Two small gearmotors move the camera head of a pipe crawler, one for roll and one for tilt, and the same pinion must fit both. Each shaft is 3 mm thick with a flat that leaves 2.5 mm. Measured from the motor's face, the roll gear (82 teeth, 25 mm centres) lies from 7.8 to 11.8 mm, and the tilt gear (54 teeth, 18 mm centres) from 8 to 11.5 mm; both are module 0.5. The free length is 3.3 to 12.2 mm. Slip clutches limit the pinion's torque to 0.33 N m. It runs dry, slowly and in both directions, in a sealed head. 400 are needed a year.

Both centre distances give 18 teeth of module 0.5: (82 + 18) / 4 = 25 mm and (54 + 18) / 4 = 18 mm. At 0.33 N m the tooth force is 0.33 / 0.0045 = 73 N, which makes about 118 MPa at the root over 4 mm of contact. Free-cutting brass C360 bears that and needs no hardening.

The teeth are 4.5 mm long, so they cover either mating gear. A hub of 3.5 mm beside them holds the set screw, and the whole is 8 mm long, inside the free length. The hub is 7.4 mm across, just under the 7.75 mm root circle, so the hob runs out over it without touching.

The bore is reamed to 3.02 mm. One M2 set screw presses on the shaft's flat, and the hub's 2.2 mm wall gives it its thread.

The model, in build123d:

```python
"""Pinion. z = 0 is the hub's end, which faces the motor: 4 mm from the roll motor's face, 3.5 mm from the tilt motor's."""

import math
from functools import cache
from build123d import *

FINE_MODULE = 0.5
PINION_TEETH = 18


def sin(a):
    return math.sin(math.radians(a))


def cos(a):
    return math.cos(math.radians(a))


def polar(r, a, about=(0, 0)):
    return (about[0] + r * cos(a), about[1] + r * sin(a))


def left(y):
    """A plane at this y that faces +y; its axes are x and -z."""
    return Plane((0, y, 0), (1, 0, 0), (0, 1, 0))


def top(z):
    return Plane.XY.offset(z)


def outline(points):
    """A face through corners (x, y) or (x, y, radius)."""
    with BuildSketch() as s:
        with BuildLine():
            Polyline(*[p[:2] for p in points], close=True)
        make_face()
        for x, y, r in (p for p in points if len(p) > 2):
            fillet(s.vertices().sort_by_distance((x, y, 0))[0], r)
    face = s.sketch.face()
    return face if face.normal_at().Z > 0 else -face


def pocket(plane, face, depth):
    extrude(plane * face, depth, dir=-plane.z_dir, mode=Mode.SUBTRACT)


def turned(profile):
    """A solid about z from a half section of (r, z)."""
    with BuildPart() as p:
        revolve(Plane.XZ * outline(profile), Axis.Z)
    return p.part


def point(d):
    """Length of a 140 degree drill's point."""
    return d / 2 * math.tan(math.radians(20))


@cache
def hole(*steps, tip=False):
    """A stepped hole of (d, depth) below its mouth."""
    depths = [0, *[z for _, z in steps]]
    profile = [(d / 2, -z) for k, (d, _) in enumerate(steps) for z in depths[k:k + 2]]
    return turned([(0, 0), *profile, (0, -depths[-1] - tip * point(steps[-1][0]))])


def plain(d, depth):
    return hole((d, depth))


def drill(plane, points, cutter):
    add([plane.location * Pos(*p) * cutter for p in points], mode=Mode.SUBTRACT)


def flank(module, teeth, count=3):
    """(radius, half angle) up one involute flank of 20 degrees, thinned for backlash."""
    pitch = module * teeth / 2
    base, root, tip = pitch * cos(20), pitch - 1.25 * module, pitch + module
    involute = lambda r: math.degrees(math.tan(a := math.acos(min(base / r, 1))) - a)
    half = math.degrees((math.pi / 2 - 0.08) * module / 2 / pitch) + involute(pitch)
    return [(r, half - involute(r)) for r in (root + (tip - root) * k / (count - 1) for k in range(count))]


def gear_face(module, teeth):
    """Spur teeth; one points along x."""
    side, step = flank(module, teeth), 360 / teeth
    (root, foot), (tip, land) = side[0], side[-1]
    edges = []
    for a in (k * step for k in range(teeth)):
        edges += [Edge.make_three_point_arc(*[polar(r, a - h) for r, h in side]), Edge.make_line(polar(tip, a - land), polar(tip, a + land)),
                  Edge.make_three_point_arc(*[polar(r, a + h) for r, h in side[::-1]]), Edge.make_line(polar(root, a + foot), polar(root, a + step - foot))]
    return Face(Wire(edges))


def tip_r(module, teeth):
    return module * (teeth / 2 + 1)


def cut_teeth(module, teeth, z0, z1):
    pocket(top(z1), (Face(Wire.make_circle(tip_r(module, teeth) + 1)) - gear_face(module, teeth)).face(), z1 - z0)


def gear_blank(module, teeth, z0, z1):
    return [(tip_r(module, teeth), z0), (tip_r(module, teeth), z1)]


PINION_HUB, PINION_LENGTH = 3.5, 8
PINION = [(1.51, 0), (3.7, 0), (3.7, PINION_HUB), *gear_blank(FINE_MODULE, PINION_TEETH, PINION_HUB, PINION_LENGTH), (1.51, PINION_LENGTH)]

with BuildPart() as p:
    add(turned(PINION))
    cut_teeth(FINE_MODULE, PINION_TEETH, PINION_HUB, PINION_LENGTH)
    drill(left(4), [(0, -PINION_HUB / 2)], plain(2, 4))  # set screw on the shaft's flat

result = p.part
```
